Two rails, one on each side of a casting machine, carry its sliding doors. At their rear ends they stand on slim posts, and something has to tie them together overhead.

- The rails' flat tops are level, 50 mm wide, and their outer faces are 1,440 mm apart.
- Each top is 3 mm thick and has a 9 mm hole for this part, 25 mm in from the outer face. A spanner reaches the underside from the rail's open end.
- Load: a person leaning on a door, taken as 500 N sideways at the rail.
- Nothing limits the height above the rails.
- It is fitted after both rails and comes off when the toggle is lifted out, so it can't be welded.
- Indoors, warm and dusty.

One per machine, 60 a year.

The beam only pushes and pulls between the rails, so stock tube is plenty. I saw 40 x 40 x 3 mm square tube in S235 to 1,440 mm, flush with both rails' outer faces. Its section is about 420 mm², so 500 N along it gives little more than 1 MPa, and it weighs 5 kg.

A screw through the whole tube would squeeze its walls. Instead each end has a 9 mm hole in the lower wall and a 16 mm hole in the upper one, both 25 mm from the end. A short M8 screw, whose head is 13 mm across, drops through the upper hole and clamps only the lower wall to the rail, with a nut beneath. The key follows through the same hole.

That leaves sawing, four holes and powder coating.

The model, in FreeCAD:

```python
"""Cross beam."""

import FreeCAD as App
import Part
from FreeCAD import Vector

SIDES = (-1, 1)  # the operator's side, the far side
CLEAR = {4: 4.5, 5: 5.5, 6: 6.6, 8: 9, 10: 11, 12: 13.5, 16: 17.5, 20: 22, 24: 26}  # ISO 273
GUARD_Y = 720
RAIL_W = 50
TUBE = 40
TUBE_WALL = 3


def bar(w, r):
    """A square bar along Y with rounded long edges."""
    box = Part.makeBox(w, 2 * GUARD_Y, w, Vector(-w / 2, -GUARD_Y, -w / 2))
    long_edges = [e for e in box.Edges if e.BoundBox.YLength > GUARD_Y]
    return box.makeFillet(r, long_edges)


def make_cross_beam():
    beam = bar(TUBE, 2 * TUBE_WALL).cut(bar(TUBE - 2 * TUBE_WALL, TUBE_WALL))
    for s in SIDES:
        y = s * (GUARD_Y - RAIL_W / 2)
        beam = beam.cut(Part.makeCylinder(CLEAR[8] / 2, TUBE / 2, Vector(0, y, -TUBE / 2)))
        beam = beam.cut(Part.makeCylinder(16 / 2, TUBE / 2, Vector(0, y, 0)))
    return beam


result = make_cross_beam()
Part.show(result)
```
